- Lower end cover of a guided vehicle, in front of its bottom cross tube and behind its bumper.
- Datum: floor z = 0, vehicle centre x = 0, y = 0.
- Cross tube: front face at y = 668 mm, M5 threads at x = ±122 and ±240, z = 65. The bumper's screws pass through the skirt into them.
- Bumper cable: 8.2 mm sleeve at x = 40, z = 65.
- Corner posts: outer faces at x = ±398, M4 threads at y = 614, z = 65.
- Side panels end at y = 596; the panels above have 45° corners from (400, 645) to (375, 670) and begin at z = 100.
- An obstacle sensor looks out at the middle, between z = 96 and 107.
- Keep 35 mm above the floor for ramps.
- A contact at creeping speed presses the bumper with about 500 N.
- 100 a year.

The skirt must continue the panels' outline and stay out of the sensor's view. It is 2 mm DC01 sheet, laser-cut, folded and powder coated, which suits this volume without a press tool.

Four bends with a 3 mm inside radius follow the 45° corners and wrap the ends back to y = 597, 1 mm from the side panels. The height runs from 40 to 96: clear of the floor on ramps, and with its top edge at the lower limit of the sensor's slot.

The front lies flat on the cross tube. The bumper's force therefore squeezes the sheet against the tube and does not bend it. Four 5.5 mm holes pass the bumper's screws, which also hold the skirt's front, and an 8.4 mm hole passes the cable sleeve. One M4 screw in each return, through a 4.5 mm hole, holds the ends. Long cut edges are broken by 0.25 for the hands.

The model, in CadQuery:

```python
"""Skirt."""

import math
import cadquery as cq

WIDTH = 800
BODY_LENGTH = 1340
CORNER = 25
SHEET = 2
BEND_RADIUS = 3
EDGE_BREAK = 0.25  # on the long cut edges, which a hand meets
SIDE, END = WIDTH / 2, BODY_LENGTH / 2
SKIRT_Z = (40, 96)
RETURN_Y = 597  # the skirt wraps round the corners this far
RETURN_SCREW_Y = 614
SKIRT_SCREW_Z = 65
BUMPER_LEAD_X = 40
CARRIER_SCREWS = (-240, -122, 122, 240)
TUBE = 40
FRAME_Z = (45, 533)
LOW_TUBE_Z = FRAME_Z[0] + TUBE / 2
SLEEVE_HOLE = 8
CLEAR = {3: 3.4, 4: 4.5, 5: 5.5, 6: 6.6, 8: 9, 10: 11}


def wrap(inset, radius):
    """The block within the skirt's outer face, or within its inner face if inset by the sheet."""
    side, end = SIDE - inset, END - inset
    corner = CORNER - inset * (2 - math.sqrt(2))
    return (
        cq.Workplane("XY", origin=(0, 0, SKIRT_Z[0]))
        .polyline([
            (side, RETURN_Y),
            (side, end - corner),
            (side - corner, end),
            (corner - side, end),
            (-side, end - corner),
            (-side, RETURN_Y),
        ])
        .close()
        .extrude(SKIRT_Z[1] - SKIRT_Z[0])
        .edges("|Z and (not <Y)")
        .fillet(radius)
    )


def end_holes(places, d):
    """Plain cylinders from the end face inward."""
    return cq.Workplane("XZ", origin=(0, END, 0)).pushPoints(places).circle(d / 2).extrude(SHEET)


part = wrap(0, BEND_RADIUS + SHEET).cut(wrap(SHEET, BEND_RADIUS))

# the long square edges, and the arcs that run on from them
part = (
    part.edges("(not |Z) or <Y")
    .filter(lambda e: e.Length() > 2 * SHEET)
    .chamfer(EDGE_BREAK)
)

part = part.cut(end_holes([(x, LOW_TUBE_Z) for x in CARRIER_SCREWS], CLEAR[5]))
part = part.cut(end_holes([(BUMPER_LEAD_X, LOW_TUBE_Z)], SLEEVE_HOLE + 0.4))

return_screws = (
    cq.Workplane("YZ")
    .center(RETURN_SCREW_Y, SKIRT_SCREW_Z)
    .circle(CLEAR[4] / 2)
    .extrude(SIDE + SHEET, both=True)
)
result = part.cut(return_screws)
```
